Please design the loose piece that holds a 100 W servo against a plate and lets a jack screw tension its belt. It lies on the plate; the motor hangs underneath.

Datum: motor axis, plate's top. Four M4 motor screws come up on a 46 mm circle at 45° and reach 4 mm above the plate. The motor goes in from below with its pulley on: flange 28.3 mm across, its underside at z 4. The belt's lower edge runs at z 6.5.

The jack screw, M4, pushes toward −x along y −43, z 6, and its tip stands at x 21. Keep clear of a 16 mm post at (−4,−31) and a screw head, 8.5 mm, at (18.6,−53.7). The motor moves 1.5 mm out along −x and 3 mm back.

Push: 110 N. Clean room, 200 a year.

The belt leaves little height, so the body is a 42 mm square plate only 5 mm thick. It has to give the motor's screws full strength in a short thread, and they are loosened at each tensioning. That decides for steel over aluminium. I choose 303, which mills freely and needs no coating.

A 30 mm bore lets the 28.3 mm pulley flange pass with 0.85 mm all round.

The jack screw's axis lies above the plate's top face, so an arm 10 mm wide runs out beside the post to a lug 10 mm high at y −34 to −46. There it stands well aside from the belt. The arm keeps at least 5 mm from the post and about 3 mm from the screw head; the square body passes the post by 2 mm.

The arm is bent by 110 N × 22 mm = 2.4 N m. On a section 5 thick and 10 wide that is 29 MPa. A 4 mm fillet eases its root.

The part in OpenSCAD (millimetres):

```openscad
// Reach motor slide.

$fn = 96;
eps = 0.01;

servo_pilot = 30;
servo_circle = 46;
reach_slide = [42, 5];  // side, thickness
reach_lug = [10, 12, 10];
reach_adjuster = [-18, -43];
corner = 4;
screw_hole = 4;

side = reach_slide[0];
thick = reach_slide[1];
length = reach_lug[0];
width = reach_lug[1];
x0 = side / 2 - length;
y0 = reach_adjuster[1] + 3 - width / 2;

module window(width, height, corner) {
    offset(r = corner)
        square([width - 2 * corner, height - 2 * corner], center = true);
}

module outline() {
    // rounds the inner corner between plate and arm
    offset(r = -corner) offset(delta = corner) {
        window(side, side, corner);
        translate([x0, y0]) square([length, -y0]);
    }
}

module drilled(diameter, depth) {
    translate([0, 0, -eps]) cylinder(d = diameter, h = depth + 2 * eps);
}

difference() {
    union() {
        linear_extrude(thick) outline();
        translate([x0, y0, 0]) cube(reach_lug);
    }
    drilled(servo_pilot, thick);
    for (a = [45 : 90 : 315])
        rotate([0, 0, a]) translate([servo_circle / 2, 0, 0])
            drilled(screw_hole, thick);
}
```
